A small flat-belt conveyor needs a support under its upper run, so that workpieces ride level. The belt is 60 mm wide and moves at 130 mm/s.

Datum: x = 0 at one end of the two side rails, y = 0 on the belt's centreline, z = 0 at the rails' underside. The rails are 20 x 20 slotted profile, 329 mm long, with inner faces at y = ±33. Each has a slot facing inwards, centred at z = 10: opening 6.2, depth 6, wider behind the lip and tapering to 5.6 at its floor. The belt's underside must run at z = 21.5. The returning belt passes at z = -21.5.

Count on eight workpieces of 0.5 kg, 39 N in all. The rail ends are open during assembly, and blocks close them afterwards. Indoor use; we need 60 a year.

The rails already offer a slot on each side, and blocks will close their ends, so the bed can slide in and needs no screws in the belt's path.

That gives an upside-down T section in 6061, milled and anodised. The foot is 77 mm wide and 6 thick. It reaches 5.5 mm into each slot, short of where the tapering floor would pinch it, with 0.2 mm of play in height. The upper part is 65.8 mm wide, 0.1 clear of each rail, and leaves 2.9 mm beside each edge of the belt.

With the foot centred at z = 10, its underside lies at 7. A total height of 14.5 mm then puts the top at 21.5, level with the belt; resting on the slot's lip it sits 0.1 lower. The length is 329 mm, the same as the rails.

The top edges at both ends are rounded to 2 mm. Under a workpiece the belt sags just ahead of the bed and would scrape over a sharp edge where it runs on. With both edges rounded, the bed can go in either way round.

The section is solid. At 39 N strength decides nothing; the height does. It weighs about 0.9 kg.

CAD program (build123d, mm):

```python
"""Belt bed. Here x = 0 is the middle of its length and z = 0 the foot's underside, 7 over the rails' underside.

WORK_Z (the belt's top), CONVEYOR_Z (the rails' middle) and CONVEYOR_X (the rails' ends) are measured from the whole machine's datum.
"""

from build123d import *

WORK_Z = 218
CONVEYOR_X = (-104, 225)
CONVEYOR_HALF = 43
CONVEYOR_Z = 205
BELT_THICK = 1.5


def ends(size):
    """From and to of a size that is given as such, or as a width about the middle."""
    return size if isinstance(size, tuple) else (-size / 2, size / 2)


def block(x, y, z, mode=Mode.ADD, r=0, about=Axis.Z):
    """A box; each size is a width about the origin or (from, to). r rounds the edges along about."""
    (x0, x1), (y0, y1), (z0, z1) = (sorted(ends(s)) for s in (x, y, z))
    solid = Solid.make_box(x1 - x0, y1 - y0, z1 - z0, Plane((x0, y0, z0)))
    add(solid.fillet(r, solid.edges().filter_by(about)) if r else solid, mode=mode)


length, between = CONVEYOR_X[1] - CONVEYOR_X[0], 2 * CONVEYOR_HALF - 20
with BuildPart() as bed:
    block(length, between + 11, (0, 6))
    block(length, between - 0.2, (6, WORK_Z - BELT_THICK - CONVEYOR_Z + 3))
    fillet(bed.edges().filter_by(Axis.Y).group_by(Axis.Z)[-1], 2)  # the sagging belt runs onto one of these edges

result = bed.part
```
